We need a brace for a folding launch stand, 240 a year. It ties the foot of a hanging post to a leaning front leg.

Measure y forward from the rear feet and z up from the ground. At the post, the brace ends between two plates 20 mm apart, on an M5 bolt at y 223, z 322. The post's own end is above it at z 339, and the opposite brace has its bolt at y 187. At the leg, an M5 bolt crosses at y 455.5, z 276.7. The leg is 20 mm square and lies alongside, with a 1 mm washer between.

If the ground pegs slip, the bungee pulls the brace with 175 N. Both bolts are done up hard. The stand lives outdoors, and the end at the leg is in reach of hands and cords.

The plates are 20 mm apart, so a 20 mm square tube fills the gap without spacers. I saw it from 6063-T6 with a 1.5 mm wall. At a bolt hole 87 mm² is left, so 175 N makes only 2 MPa; fit and flat faces set the size, not strength.

A hard-driven bolt would squeeze the walls together. The holes are therefore 8.1 mm, for bonded 8 mm sleeves that take the clamping. They lie 236.9 mm apart.

The tube runs 10 mm past the bolt at the post, which leaves 5 mm under the post's end and keeps clear of the other brace. At the leg it runs 16 mm past, so a 7 mm deep end plug fits in the bore without meeting the sleeve. The whole length is 262.9 mm, cut square at both ends and drilled in a jig.

The part in build123d (millimetres):

```python
"""Front strut, the brace, drawn upright: z runs along it from its end at the post, and the bolts cross it along x."""

from math import atan2, cos, degrees, radians, sin, tan
from build123d import *

ROOT_X = 125
ROOT_HINGE, HINGE_SWEEP = 114, 19
HINGE_HALF = 5.5  # half the wing's depth along the hinge line
INCIDENCE = 2
ELEVON_CHORD = 55
EDGE_TOP = 2.0
TUBE = 20
TUBE_WALL = 1.5
WASHER = 1
SLEEVE_HOLE = 8.1
RAIL_X, RAIL_LENGTH, RAIL_ANGLE = 218, 950, 11
RAIL_MID_Y, RAIL_MID_Z = 203, 627
TAIL_ON_RAIL = -207  # where the aircraft's tail lies along the rails
LEG_ON_RAIL, CORD_ON_RAIL, CHEEK_ON_RAIL = 180, 75, 20
FOOT_Y = {-1: 0, 1: 510}  # rear and front
FOOT_THICK = 6
LEG_OVER = 9
STRUT_ON_LEG, STRUT_OVER = {-1: 250, 1: 280}, (10, 16)
POST_Y, POST_FOOT, POST_TOP = 205, 339, 613
POST_CHEEK_Z, POST_CORD_Z, POST_KNEE_Z = (600, 572), 438, (348, 366)
KNEE_Z = 322
KNEE_SPREAD = 18
BASE_Z, BASE_HINGE, CORNER_PITCH = 26, 15, 26
BASE_LOCK = 40
CORNER_RISE = 18
STAY_PITCH = 75
STAY_ANGLE = 45
STOP_D = 16
SPINE, SPINE_BOLTS = (12, 222), (50, 202)  # another tube of the stand: its two ends, and its bolts


def tand(angle):
    return tan(radians(angle))


def sind(angle):
    return sin(radians(angle))


def cosd(angle):
    return cos(radians(angle))


def hinge_y(x):
    return ROOT_HINGE - (x - ROOT_X) * tand(HINGE_SWEEP)


RAILS = Pos(0, RAIL_MID_Y, RAIL_MID_Z) * Rot(RAIL_ANGLE, 0, 0)
AIRCRAFT = RAILS * Pos(0, TAIL_ON_RAIL, TUBE / 2 + (HINGE_HALF - hinge_y(RAIL_X + TUBE / 2) * tand(INCIDENCE)) * cosd(INCIDENCE)) * Rot(INCIDENCE, 0, 0)
LEG_X = RAIL_X + TUBE + WASHER
ENDS = (-1, 1)  # rear, front
STAY_RUN = 2 * STAY_PITCH * cosd(STAY_ANGLE)
STAY_RISE = 2 * STAY_PITCH * sind(STAY_ANGLE)


def on_rail(along):
    """y, z of a point on the rails' centre line."""
    return tuple((RAILS * Pos(0, along, 0)).position)[1:]


def leg_lean(end):
    """How far a pair of legs leans back."""
    y, z = on_rail(end * LEG_ON_RAIL)
    return degrees(atan2(FOOT_Y[end] - y, z))


def leg_frame(end):
    """Between the feet of a pair of legs, z up along them."""
    lift = TUBE / 2 * abs(sind(leg_lean(end)))
    return Pos(0, FOOT_Y[end] - lift * tand(leg_lean(end)), lift) * Rot(leg_lean(end), 0, 0)


def leg_pivot(end):
    return (Vector(0, *on_rail(end * LEG_ON_RAIL)) - leg_frame(end).position).length


def strut_ends(end):
    return Vector(0, POST_Y + end * KNEE_SPREAD, KNEE_Z), (leg_frame(end) * Pos(0, 0, STRUT_ON_LEG[end])).position


def leg_sizes(end):
    across = [z - FOOT_THICK for z in (STRUT_ON_LEG[end], leg_pivot(end))]
    return leg_pivot(end) - FOOT_THICK + LEG_OVER, across, [BASE_Z + rise - FOOT_THICK for rise in (0, CORNER_RISE, STAY_RISE)], round(RAIL_ANGLE - leg_lean(end))


def strut_sizes(end):
    knee, leg = strut_ends(end)
    return (leg - knee).length + sum(STRUT_OVER), [STRUT_OVER[0], STRUT_OVER[0] + (leg - knee).length], [], 0


STOP_ON_RAIL = (RAILS.inverse() * AIRCRAFT * Pos(RAIL_X, hinge_y(RAIL_X) - ELEVON_CHORD - STOP_D / 2 / cosd(HINGE_SWEEP), EDGE_TOP)).position.Y
RAIL_HOLES = [end * along for along in (LEG_ON_RAIL, CORD_ON_RAIL, CHEEK_ON_RAIL) for end in ENDS]
BASE_FROM, BASE_TO = BASE_HINGE - TUBE / 2, LEG_X - CORNER_PITCH + TUBE / 2  # the corners of a base tube swing clear of its twin and of the leg
TUBES = {
    "Rail": (RAIL_LENGTH, [RAIL_LENGTH / 2 + along for along in RAIL_HOLES], [RAIL_LENGTH / 2 + STOP_ON_RAIL], 0),
    "Rear leg": leg_sizes(-1),
    "Front leg": leg_sizes(1),
    "Post": (POST_TOP - POST_FOOT, [z - POST_FOOT for z in (*POST_KNEE_Z, POST_CORD_Z, *POST_CHEEK_Z)], [], 0),
    "Rear strut": strut_sizes(-1),
    "Front strut": strut_sizes(1),
    "Base tube": (BASE_TO - BASE_FROM, [], [x - BASE_FROM for x in (BASE_HINGE, BASE_LOCK, LEG_X - STAY_RUN, LEG_X - CORNER_PITCH)], 0),
    "Release spine": (SPINE[1] - SPINE[0], [], [y - SPINE[0] for y in SPINE_BOLTS], 0),
}


def cross_holes(x_holes, y_holes):
    return [*[Pos(0, 0, z) * Rot(0, 90, 0) for z in x_holes], *[Pos(0, 0, z) * Rot(90, 0, 0) for z in y_holes]]


def square_tube(length, x_holes, y_holes, mitre):
    with BuildPart() as tube:
        with BuildSketch():
            Rectangle(TUBE, TUBE)
            Rectangle(TUBE - 2 * TUBE_WALL, TUBE - 2 * TUBE_WALL, mode=Mode.SUBTRACT)
        extrude(amount=length + TUBE)
        split(bisect_by=Plane(Pos(0, 0, length) * Rot(mitre, 0, 0)), keep=Keep.BOTTOM)
        with Locations(*cross_holes(x_holes, y_holes)):
            Cylinder(SLEEVE_HOLE / 2, 2 * TUBE, mode=Mode.SUBTRACT)
    return tube.part


result = square_tube(*TUBES['Front strut'])
```
